This part joins a robot's upper arm tube to its shoulder housing, at a seam that a technician can open, and lets wires through; the maker needs 1,000 a year. From the seam's middle plane, with Z towards the tube and X along the shoulder axis towards its cap, the aluminium tube (108 mm outside, 3.5 mm wall) begins at Z = 38 mm and is welded on, while the housing, 151 mm across, offers a lip with face teeth between radii 56.5 and 63.5 mm: 32 pitches, 30° flanks, tips 0.8 mm past the plane, its wide gap meeting a wide tooth at −92.8° and its wide tooth a 12 mm gap at +92.8°. A V-clamp with 20° flanks grips both lips between radii 61.5 and 63.5 mm with 46 kN, under a 13 mm wide rubber band centred on the seam, and a slipping brake bends the joint with 425 Nm.

The tube is aluminium and must be welded, so the ring is 6061-T6, turned from thick tube. Its teeth are milled after welding, because the weld's heat would pull finished teeth out of true.

The lip matches the housing's: at its tip the back lies 2.8 mm behind the seam's plane, and it slopes at 20° for the clamp. Its neck is a 4 mm wall between radii 56.5 and 60.5 mm. The clamp's 46 kN runs from the lip's back straight into the teeth, so it doesn't pull on the neck. The neck carries the brake's 425 Nm: its section modulus is 41,600 mm³, which makes 425,000 / 41,600 = 10 MPa, before the local bending that the clamp adds, and fillets of 1.5 and 1 mm ease the neck's ends.

Behind the lip a 151 mm shoulder at Z = 6.5 mm forms one side of the rubber band's seat. After 3 mm the outside narrows to the tube's 108 mm over 18 mm of length, with rounded transitions.

A spigot, 3 mm thick and 6 mm long, enters the tube. It centres the tube and backs the weld. The bore stays 95 mm or wider for the wires.

The part in CadQuery (millimetres):

```python
"""Upper tube root ring. The flared end of a tube, with its face teeth about seam.
Z = 0 lies on the shoulder axis here; the seam's middle plane is at Z = 87.5."""

import math
import cadquery as cq

LEAD_IN = 0.5
SEAM_SLIP = 0.05
LIP_TIP, LIP_NECK, LIP_BORE = 12, 15, 19  # toothed lip of a clamped seam
LIP_THICK, LIP_FLANK, FLANK = 2.8, 20, 30  # at its tip; angle of its back, which the clamp wedges; angle of its teeth
LIP_ROOT, LIP_THROAT = 1.5, 1  # fillets at both ends of its neck
TOOTH_TIP, INDEX_DEPTH, INDEX_WIDTH = 0.8, 1.2, 12  # about the seam's middle plane


class Size:
    """One joint size. Z is the joint's axis, toward the cap; X is the port's axis."""

    def __init__(s, r, port, band, teeth):
        s.r, s.port, s.band, s.teeth = r, port, band, teeth


LARGE = Size(r=75.5, port=81, band=13, teeth=32)
UPPER_TUBE_R = 54
TUBE_WALL, TUBE_SPIGOT = 3.5, (3, 6)  # drawn tube; wall and length of the end rings' spigots, which back the welds


def tan(angle):
    return math.tan(math.radians(angle))


def contour(points):
    """Lines and arcs (start, end, middle) round corners (u, v), (u, v, radius) or (u, v, -chamfer)."""
    corners = []
    for before, here, after in zip(points[-1:] + points[:-1], points, points[1:] + points[:1]):
        p, size = complex(*here[:2]), here[2] if len(here) > 2 else 0
        a, b = ((q := complex(*other[:2]) - p) / abs(q) for other in (before, after))
        half = math.acos(max(-1, min(1, (a * b.conjugate()).real))) / 2
        back = size / math.tan(half) if size > 0 else -size
        middle = p + (a + b) / abs(a + b) * (size / math.sin(half) - size) if size > 0 else None
        corners.append((p + a * back, p + b * back, middle))
    runs = [run for corner, following in zip(corners, corners[1:] + corners[:1]) for run in (corner, (corner[1], following[0], None))]
    return [tuple(None if q is None else (q.real, q.imag) for q in run) for run in runs if abs(run[0] - run[1]) > 1e-6]


def profile(points, plane="XZ"):
    """The closed wire of a contour; on XZ it is the half section of a turned piece."""
    runs = contour(points)
    sketch = cq.Workplane(plane).moveTo(*runs[0][0])
    for start, end, middle in runs:
        sketch = sketch.threePointArc(middle, end) if middle else sketch.lineTo(*end)
    return sketch.close()


def lip(s, seam, way):
    """Corners of a toothed lip, from its neck round to its bore; it faces up (way 1) or down (-1)."""
    root = LIP_THICK + (LIP_NECK - LIP_TIP) * tan(LIP_FLANK)
    steps = [(LIP_NECK, -s.band / 2, LIP_ROOT), (LIP_NECK, -root, LIP_THROAT), (LIP_TIP, -LIP_THICK), (LIP_TIP, TOOTH_TIP), (LIP_BORE, TOOTH_TIP)]
    return [(s.r - inward, seam + way * z, *blend) for inward, z, *blend in steps]


def tooth_root(s, r):
    """Depth of a tooth gap at radius r: the roots meet on the axis, so that two like lips mesh."""
    return r * tan(90 / s.teeth) * tan(FLANK)


def gap_turns(s):
    """One gap is left out: the wide tooth clocks the seam."""
    return [(k + 0.25) * 360 / s.teeth for k in range(s.teeth) if k != s.teeth // 4]


def index_turn(s):
    return -90 - 90 / s.teeth


def tooth_gaps(s):
    """What is cut from a lip to leave its face teeth, about the seam's middle plane."""
    inner, outer, high = s.r - LIP_BORE - 1, s.r - LIP_TIP + 0.5, 2.8
    low = -tooth_root(s, inner)
    vee = (
        cq.Workplane("YZ", origin=(inner, 0, 0))
        .polyline([(0, low), (high / tan(FLANK), low + high), (-high / tan(FLANK), low + high)])
        .close()
    )
    gap = cq.Solid.extrudeLinear(vee.val(), [], cq.Vector(outer - inner, 0, -tooth_root(s, outer - inner)))
    gaps = cq.Compound.makeCompound([gap.rotate((0, 0, 0), (0, 0, 1), turn) for turn in gap_turns(s)])
    return (
        cq.Workplane("XY")
        .box(outer - inner + 1, INDEX_WIDTH, 3, centered=(True, True, False))
        .translate(((inner + outer) / 2, 0, -INDEX_DEPTH))
        .rotate((0, 0, 0), (0, 0, 1), index_turn(s))
        .union(cq.Workplane(obj=gaps))
    )


UPPER_SEAM = LARGE.port + LARGE.band / 2  # from the shoulder axis
UPPER_WELD = UPPER_SEAM + 38


def tube_spigot(r, weld, way):
    """Corners of an end ring's spigot in the tube, from the weld round to its bore."""
    seat, (wall, length) = r - TUBE_WALL, TUBE_SPIGOT
    return [(r, weld), (seat - SEAM_SLIP, weld), (seat - SEAM_SLIP, weld + way * length, -LEAD_IN), (seat - wall, weld + way * length, -LEAD_IN)]


def upper_root_section():
    face, r, end = UPPER_SEAM + LARGE.band / 2, UPPER_TUBE_R, tube_spigot(UPPER_TUBE_R, UPPER_WELD, 1)
    return [*lip(LARGE, UPPER_SEAM, -1)[::-1], (LARGE.r, face, -0.3), (LARGE.r, face + 3, 2), (r, face + 21, 12), *end, (end[-1][0], face + 19, 4), (LARGE.r - LIP_BORE, face + 4)]


section = upper_root_section()
gaps = tooth_gaps(LARGE).rotate((0, 0, 0), (1, 0, 0), 180).translate((0, 0, UPPER_SEAM))

result = profile(section).revolve(360, (0, 0, 0), (0, 1, 0)).cut(gaps)
```
